- A scoop pushes samples of 20 to 50 mm up a ramp in a litter tray. This plate stands behind the ramp and keeps them from going over.
- Datum: tray floor, z = 0; front face of the tray's divider, x = 0; the scoop is in front.
- Divider: 29 mm high, 174 mm wide between the tray's sides.
- Ramp: stands against the plate's front, 51 mm high and nearly as wide as the tray. What the plate takes in thickness moves the ramp toward the scoop, so stay under 2 mm.
- Scoop: its lip rises to z = 78 and passes about 5 mm in front of the plate.
- Load: 30 N from a sample, pushing back at the top edge; in a jam up to 90 N.
- Wet with urine, wiped daily. One a year.

Thin but stiff decides the material. The plate stands free for 19 mm above the ramp. With 30 N at the top edge carried by a strip only 20 mm wide, 1.2 mm sheet sees 30 x 19 / (20 x 1.2² / 6) = 119 MPa. Aluminium 6061-T6 yields at about 275 MPa, so it stays straight, as the nearby lip requires. A jam at 90 N would bend so narrow a strip; how far the rest of the plate helps is to be tested.

It is a laser-cut rectangle, 172 x 70 mm. The width leaves 1 mm to each side of the tray. The height follows the lip over most of its rise. Below, the plate is glued between divider and ramp: the divider backs it up to 29 mm and the glue on the ramp holds it up to 51 mm, so it needs no holes or bent foot.

The upper corners have a 1 mm radius and the edges are broken, because hands wipe here. Paint keeps urine off the metal.

The model, in CadQuery:

```python
"""Cross plate. Stands on the tray floor, which is the top of a 1 mm liner, glued between ramp and divider.

Drawn lying down: y is the height, with the tray floor at y = 79, and z the thickness, from the front face at z = 0 back to the divider.
"""

import cadquery as cq

THIN = 3
TRAY_Z = 75
LINER = 1
FLOOR = TRAY_Z + THIN + LINER
CROSS_TOP, CROSS_W, CROSS_T, CROSS_CORNER = 149, 172, 1.2, 1

result = (
    cq.Workplane("XY")
    .center(0, (FLOOR + CROSS_TOP) / 2)
    .rect(CROSS_W, CROSS_TOP - FLOOR)
    .extrude(CROSS_T)
    .edges("|Z and >Y")
    .fillet(CROSS_CORNER)
)
```
